- Drives a hollow shaft in a robot's forearm. A second shaft turns inside it, at its own speed.
- Datum: the rear face of the hollow shaft's 25 mm ball bearing, measured backward.
- Hollow shaft: ground to 24.02 mm, ends at 28 mm. It has a slot 4 wide, 1.5 deep and 7 long, centred at 20 mm. Its far bearing alone backs it during fitting.
- A 32 mm lip seal runs on this piece from 2 to 9 mm. The seal's housing ends at 9.
- Pinion: module 1.5, 26 teeth, 54 mm away, from 30 to 45 mm.
- Inner shaft: bearing 12 × 24 × 6 at 36 to 42 mm, held both ways; seal 16 × 24 × 4 at 29 to 33. A 16 mm hub enters from behind.
- Peak 13.7 N m, 2,270 rpm, in grease. 400 a year.

Three jobs meet here: gear, seal track and bearing housing. One piece of 16MnCr5, hobbed, hardened and ground, keeps them true to each other.

The 54 mm centre distance at module 1.5 asks for 72 teeth in all, so this gear has 46. The 13 mm face carries 13.7 / 0.0345 = 397 N, which is little.

One 24 mm bore takes the hollow shaft, the small seal and the bearing. A 21 mm lip behind the bearing and a snap ring in front of it hold it both ways.

On the shaft the bore is 0.02 mm tight. Pressing it on cold would push against the far bearing. Warmed to 100 °C it grows about 0.02 mm and slides on. A dog-point M6 screw through the 38 mm hub then enters the slot. At peak torque its 4 mm dog sees about 91 MPa of shear. In front, the hub steps down to a ground 32 mm track for the seal. The seal is in its housing first, so this end must push through its lip. A 0.4 mm chamfer alone would leave it 31.2 mm across, which can turn or cut the lip. So the track's first 4 mm taper down to 29 mm at the end, with rounded edges; the lip runs clear of that, at about 7 mm.

CAD program (build123d, mm):

```python
"""Pitch gear. z runs forward; the brief's datum, the bearing's rear face, is at z = 245, so its 20 mm is z = 225."""

import math
from typing import NamedTuple
from build123d import *

LEAD = 0.4  # lead-in chamfer
STOCK = 3  # left on cast faces for machining
PITCHES = {3: 0.5, 4: 0.7, 5: 0.8, 6: 1, 8: 1.25, 10: 1.5, 12: 1.75, 16: 2, 20: 2.5}
SET_SCREW = (6, 8)
DRILL_ANGLE = 140
FORE = (1, 0, 0)
UP = (0, 0, 1)


class Holes(NamedTuple):
    """Like holes: their mouths, the way out of the metal, and a counterbore (diameter, depth) if they have one."""
    at: list
    out: tuple
    d: float
    depth: float
    kind: str = "drill"  # or tap, ream
    blind: bool = False
    head: tuple = ()
    fine: float = 0
    angle: float = DRILL_ANGLE

    @property
    def pitch(self):
        return self.fine or PITCHES[self.d]

    @property
    def drill_d(self):
        return round(self.d - self.pitch + 0.01, 1) if self.kind == "tap" else round(self.d - 0.2 * (self.kind == "ream"), 2)

    @property
    def drill_depth(self):
        return self.depth + self.blind * (3 * self.pitch if self.kind == "tap" else 0.5)


class Bore(NamedTuple):
    """A stepped round seat: (diameter, depth) from the mouth inward."""
    at: tuple
    out: tuple
    steps: list


class Slot(NamedTuple):
    """A blind slot with round ends."""
    at: tuple
    out: tuple
    wide: float
    long: float
    depth: float
    along: tuple = FORE


class Spot(NamedTuple):
    """A round machined face; all that stands up to `high` over it is taken off."""
    at: tuple
    out: tuple
    d: float
    high: float = 8


class Square(NamedTuple):
    """A square machined face, with the corners that the face mill leaves."""
    at: tuple
    out: tuple
    side: float
    corner: float
    high: float = 2 * STOCK


class Flat(NamedTuple):
    """A machined face between two opposite corners."""
    a: tuple
    b: tuple
    out: tuple
    high: float = 9


def polar(r, angle, about=(0, 0)):
    return about[0] + r * math.cos(math.radians(angle)), about[1] + r * math.sin(math.radians(angle))


def corners(x, y, about=(0, 0)):
    return [(about[0] + u, about[1] + v) for u, v in ((x, y), (-x, y), (-x, -y), (x, -y))]


class Turned(NamedTuple):
    """A turned piece from z = start upward: (diameter, z of its upper end) outside and inside. The ends are chamfered."""
    start: float
    outside: list
    inside: list = []
    lead: float = LEAD

    @property
    def end(self):
        return self.outside[-1][1]


class Gear(NamedTuple):
    module: float
    teeth: int
    z0: float
    z1: float

    @property
    def tip(self):
        return self.module * (self.teeth + 2)


FLANGE_GEAR_TEETH = Gear(1.5, 40, 178, 191)
PITCH_GEAR_TEETH = Gear(1.5, 46, 201, 214)
SNOUT_Z = 236
REAR_BEARING_Z = SNOUT_Z + 9  # in front of the gear chamber's shaft seal
TUBE_SEAT = 24
FLANGE_GEAR = Turned(178, [(FLANGE_GEAR_TEETH.tip, 191), (22, 199), (16, 203)], [(10, 203)])
PITCH_GEAR = Turned(201, [(PITCH_GEAR_TEETH.tip, 214), (38, 232), (32, REAR_BEARING_Z)], [(21, FLANGE_GEAR.end), (TUBE_SEAT, REAR_BEARING_Z)])
SEAL_TAPER = [(32 / 2, REAR_BEARING_Z - 4, 2), (29 / 2, REAR_BEARING_Z, 0.3)]  # r, z and rounding; opens the seal's lip as the gear goes in
PITCH_GEAR_GROOVE = (24.8, FLANGE_GEAR.end + 6, FLANGE_GEAR.end + 7.2)  # for a snap ring SB 24
PITCH_GEAR_TAP = Holes([(19, 0, 225)], FORE, SET_SCREW[0], 7.5, "tap")


def outline(points, plane=Plane.XY):
    """A sketch through corners (x, y) or (x, y, corner radius)."""
    with BuildSketch(plane) as sketch:
        with BuildLine():
            Polyline(*[p[:2] for p in points], close=True)
        make_face()
        for x, y, r in (p for p in points if len(p) > 2 and p[2]):
            fillet(sketch.vertices().sort_by_distance((x, y, 0))[0], r)
    return sketch.sketch


def slab(points, plane, thick, taper=0, mode=Mode.ADD):
    """Extrudes an outline along the plane's normal."""
    extrude(outline(points, plane), thick, dir=plane.z_dir, taper=taper, mode=mode)


def spin(profile, plane=Plane.XY, mode=Mode.ADD):
    """Revolves a half section of corners (r, z) about the plane's normal."""
    revolve(outline(profile, Plane(plane.origin, x_dir=plane.x_dir, z_dir=-plane.y_dir)), Axis(plane.origin, plane.z_dir), mode=mode)


def ring(bore, d, z0, z1):
    return [(bore / 2, z0), (d / 2, z0), (d / 2, z1), (bore / 2, z1)]


def rod(d, z0, z1, plane=Plane.XY, mode=Mode.ADD):
    spin(ring(0, d, z0, z1), plane, mode)


def machine(*features):
    """Cuts faces, seats and holes."""
    for f in features:
        if isinstance(f, Flat):
            far = Vector(f.b) + Vector(f.out) * f.high
            with Locations((Vector(f.a) + far) / 2):
                Box(*(abs(v) for v in far - Vector(f.a)), mode=Mode.SUBTRACT)
        elif isinstance(f, Spot):
            rod(f.d, 0, f.high, Plane(f.at, z_dir=f.out), Mode.SUBTRACT)
        elif isinstance(f, Square):
            slab([(x, y, f.corner) for x, y in corners(f.side / 2, f.side / 2)], Plane(f.at, z_dir=f.out), f.high, mode=Mode.SUBTRACT)
        elif isinstance(f, Slot):
            with BuildSketch(Plane(f.at, x_dir=f.along, z_dir=f.out)) as mouth:
                SlotOverall(f.long, f.wide)
            extrude(mouth.sketch, -f.depth, mode=Mode.SUBTRACT)
        elif isinstance(f, Bore):
            r, tops = f.steps[0][0] / 2, [LEAD, *(depth for _, depth in f.steps)]
            wall = [p for (d, depth), top in zip(f.steps, tops) for p in ((d / 2, -top), (d / 2, -depth))]
            spin([(0, 0), (r + LEAD, 0), *wall, (0, -tops[-1])], Plane(f.at, z_dir=f.out), Mode.SUBTRACT)
        else:
            cutter = hole_shape(f)
            with Locations(*[Plane(at, z_dir=f.out) for at in f.at]):
                add(cutter, mode=Mode.SUBTRACT)


def hole_shape(f):
    mouth = [(f.head[0] / 2, 0), (f.head[0] / 2, -f.head[1]), (f.d / 2, -f.head[1])] if f.head else [(f.d / 2, 0)]
    point = f.drill_d / 2 / math.tan(math.radians(f.angle / 2))
    floor = [(f.drill_d / 2, -f.depth), (f.drill_d / 2, -f.drill_depth), (0, -f.drill_depth - point)] if f.blind else [(0, -f.depth)]
    with BuildPart() as hole:
        spin(list(dict.fromkeys([(0, 0.5), (mouth[0][0], 0.5), *mouth[1:], (f.d / 2, -f.depth), *floor])))
    return hole.part


def turned_sides(t):
    """The outer and the inner line (r, z) of a turned piece, from its lower end up."""
    sides = []
    for steps, way in ((t.outside, -1), (t.inside, 1)):
        starts = [t.start, *(z for _, z in steps)]
        line = [p for (d, z), z0 in zip(steps, starts) for p in ((d / 2, z0), (d / 2, z))]
        if line:
            line[:1] = [(line[0][0] + way * t.lead, t.start), (line[0][0], t.start + t.lead)]
            if line[-1][1] == t.end:
                line[-1:] = [(line[-1][0], t.end - t.lead), (line[-1][0] + way * t.lead, t.end)]
        sides.append(line)
    return sides


def turn(t, taper=()):
    """Corners (r, z, corner radius) of a taper take the place of the upper end's outer chamfer."""
    outer, inner = turned_sides(t)
    if taper:
        outer[-2:] = taper
    if not inner or inner[-1][1] < t.end:
        inner = inner + [(0, inner[-1][1] if inner else t.start), (0, t.end)]
    spin(outer + inner[::-1])


BACKLASH = 0.1


def tooth_gap(module, teeth):
    """Points (radius, half angle in degrees) up one flank of an involute gap of 20 degrees."""
    r = module * teeth / 2
    base, root, tip = r * math.cos(math.radians(20)), r - 1.25 * module, r + 1.1 * module

    def involute(radius):
        angle = math.acos(min(base / radius, 1))
        return math.tan(angle) - angle
    low = max(base, root + 0.1)
    radii = [root, *(low + (tip - low) * f for f in (0, 0.12, 0.4, 0.7, 1))]
    return [(q, math.degrees((math.pi * module / 2 + BACKLASH) / 2 / r - involute(r) + involute(q))) for q in radii]


def gap_sketch(module, teeth):
    left, right = ([polar(r, side * a) for r, a in tooth_gap(module, teeth)] for side in (1, -1))
    with BuildSketch() as gap:
        with BuildLine():
            Polyline(left[1], left[0], right[0], right[1])
            Spline(*left[1:])
            Spline(*right[1:])
            Line(left[-1], right[-1])
        make_face()
    return gap.sketch


def cut_teeth(gear):
    """Spur teeth, one of them on +x."""
    gap = gap_sketch(gear.module, gear.teeth)
    with BuildSketch(Plane.XY.offset(gear.z0)) as gaps:
        with PolarLocations(0, gear.teeth, 180 / gear.teeth):
            add(gap)
    extrude(gaps.sketch, gear.z1 - gear.z0, dir=UP, mode=Mode.SUBTRACT)


with BuildPart() as gear:
    turn(PITCH_GEAR, SEAL_TAPER)
    rod(*PITCH_GEAR_GROOVE, mode=Mode.SUBTRACT)
    machine(PITCH_GEAR_TAP)
    cut_teeth(PITCH_GEAR_TEETH)

result = gear.part
```
